A ball hangs in the socket of an iron cap and could slide out forward if it sank. Design the lock that stops it sinking.

Heights are from the socket's floor. The entry is 21.5 mm high; balls are 18.1 mm high or more, and a seated one ends 10.5 above the floor. The way in is an 11 mm hole in the back wall, centred at 5, running from 29 to 41.5 mm behind the ball's axis, then countersunk to the outer face at about 43. Inside the wall is a pocket 25 wide and 13 high, open to the ball's room.

A lineman draws the lock with a hook, at 50 to 500 N, far enough to free a 41 mm ball, and pushes it home again. It must never come out altogether. It carries no line pull. Thirty years outdoors beside zinc; 500,000 a year.

Bent wire gives a hook eye, a spring and a bar in one piece. The wire is 304, drawn half hard: it resists weather, springs, and still takes the bends. It is 7 mm high and 2.5 thick, with rounded edges.

Two legs side by side measure 9.5 mm and just fit the 11 mm hole. They pass under the ball with their top at 8.5, 2 mm below it, and leave 13 mm of entry, too low for an 18.1 mm ball.

The eye, 16.5 mm wide, stays outside. One leg has a 1.5 mm hump just inside the wall: a 5° ramp leads it in, and a 30° face holds it until the hook pulls. Free, the eye must stand 1.5° more open than the program draws it, so that the legs press on the hole; without that the pull could fall below 50 N. I expect about 100 N, to be tested.

The tips are spread 45° once the pin is in place, to about 20 mm across, so they cannot follow through the hole. Drawn 40 mm, they stand 21 mm behind the axis, clear of the ball.

CAD program (CadQuery, mm):

```python
"""Split pin, as it sits in its hole. The origin is 49 mm behind the ball's axis and 5 above the socket's floor; the legs run to -Y, under the ball."""

import cadquery as cq
from math import acos, cos, degrees, radians, sin

WIRE_T, WIRE_H, WIRE_EDGE = 2.5, 7, 1.2
LEG_X, EYE_R, BEND_R = 3.5, 7, 5.5
RAMP_ANGLE, HUMP_ANGLE, SPREAD_ANGLE = 5, 30, 45  # the ramp leads it in, the hump holds it locked, the spread tips keep it captive
EYE_L, NECK_L, LEG_L, TIP_L = 3, 10.3, 50.3, 6


def split_pin_runs(spread):
    """The wire from tip to tip as (straight, bend to the left, radius), with its start and heading. The eye is at the origin."""
    waist = degrees(acos((LEG_X + BEND_R) / (EYE_R + BEND_R)))
    hump, ramp = radians(HUMP_ANGLE), radians(RAMP_ANGLE)
    ramp_l = 2 * BEND_R * (cos(ramp) - cos(hump)) / sin(ramp)
    hump_l = 2 * BEND_R * (sin(hump) + sin(ramp)) + ramp_l * cos(ramp)
    tip, a = TIP_L + BEND_R * radians(SPREAD_ANGLE - spread), radians(spread)
    start = (LEG_X + BEND_R * (1 - cos(a)) + tip * sin(a),
             -(EYE_R + BEND_R) * sin(radians(waist)) - LEG_L - BEND_R * sin(a) - tip * cos(a))
    runs = [(tip, -spread, BEND_R), (LEG_L, -waist, BEND_R),
            (0, waist, EYE_R), (EYE_L, 180, EYE_R), (EYE_L, waist, EYE_R), (0, -waist, BEND_R),
            (NECK_L, -HUMP_ANGLE, BEND_R), (0, HUMP_ANGLE + RAMP_ANGLE, BEND_R), (ramp_l, -RAMP_ANGLE, BEND_R),
            (LEG_L - NECK_L - hump_l, -spread, BEND_R), (tip, 0, 0)]
    return start, 90 + spread, runs


def ahead(at, way, distance):
    """The point at a distance from another, in the direction way (degrees)."""
    return at[0] + distance * cos(radians(way)), at[1] + distance * sin(radians(way))


spread = SPREAD_ANGLE

start, heading, runs = split_pin_runs(spread)
path = cq.Workplane("XY").moveTo(*start)
at, way = start, heading
for straight, angle, radius in runs:
    if straight:
        at = ahead(at, way, straight)
        path = path.lineTo(*at)
    if angle:
        middle = ahead(at, way + angle / 4, 2 * radius * sin(radians(abs(angle) / 4)))
        at = ahead(at, way + angle / 2, 2 * radius * sin(radians(abs(angle) / 2)))
        path = path.threePointArc(middle, at)
        way += angle
path = path.wire()

section = cq.Sketch().rect(WIRE_H, WIRE_T).vertices().fillet(WIRE_EDGE)
section_plane = cq.Plane(
    origin=(start[0], start[1], 0),
    xDir=(0, 0, 1),
    normal=(cos(radians(heading)), sin(radians(heading)), 0),
)
split_pin = cq.Workplane(section_plane).placeSketch(section).sweep(path, transition="transformed")

result = split_pin
```
